Each two-blade folding propeller turns between a hub bar below and this part above. The datum is the rotor's axis, with x along the bar.

- The bar's boss, 27 x 17 mm, carries the part. Two M3 screws go down into it at x = ±9 mm.
- Blades pivot on 5 mm shoulder screws at x = ±23 mm. Their shoulders are 8 mm long; the blades and washers need the lower 6 mm.
- The part must support the screws' upper ends closely: each blade pulls outwards with 790 N at full speed, half of it up here.
- Blades fold by 96° either way and grow thicker from 10 mm outside their pivots, so stay within 9.5 mm of each pivot there.
- It spins at up to 4,300 rpm outdoors, and should be light.
- Yearly need: 720.

The two pulls oppose each other, so this is a flat tie between two pivots. Laser-cut 6061 aluminium sheet does that, and the anodised surface stands the weather.

The shoulder length less the blade space leaves 2 mm, which sets the thickness. The outline is a 63 x 17 mm slot shape; its 8.5 mm end radii stay clear of the folding blades.

A laser-cut hole isn't close enough for a pivot, so the two 5 mm holes are drilled and reamed afterwards. Each bears 395 / (5 x 2) = 40 MPa. The screws into the boss get 3.4 mm clearance holes, because the pivots do the locating.

Two triangular windows lighten the middle. Across them about 11.6 mm² of metal remains, which carries 395 N at 34 MPa, far below the alloy's yield. Their corners are rounded to 1 mm.

The part in CadQuery (millimetres):

```python
"""Hub plate."""

import cadquery as cq

BLADE_PIVOT = 23
BAR_W = 17
CAP_T = 2
M3_CLEAR = 3.4
HUB_SCREW_X = 9
CAP_WINDOW = (12, 0.5, 6.5)
SHOULDER_SCREW_D = 5
SIDES = (1, -1)

width, tip, base = CAP_WINDOW
opening = (
    cq.Sketch()
    .polygon([(0, tip), (width / 2, base), (-width / 2, base), (0, tip)])
    .vertices()
    .fillet(1)
)
window = cq.Workplane("XY").placeSketch(opening).extrude(CAP_T)

plate = (
    cq.Workplane("XY")
    .slot2D(2 * BLADE_PIVOT + BAR_W, BAR_W)
    .extrude(CAP_T)
    .cut(window)
    .cut(window.rotate((0, 0, 0), (0, 0, 1), 180))
    .faces(">Z")
    .workplane(origin=(0, 0, CAP_T))
    .pushPoints([(side * BLADE_PIVOT, 0) for side in SIDES])
    .hole(SHOULDER_SCREW_D)
    .pushPoints([(side * HUB_SCREW_X, 0) for side in SIDES])
    .hole(M3_CLEAR)
)

result = plate
```
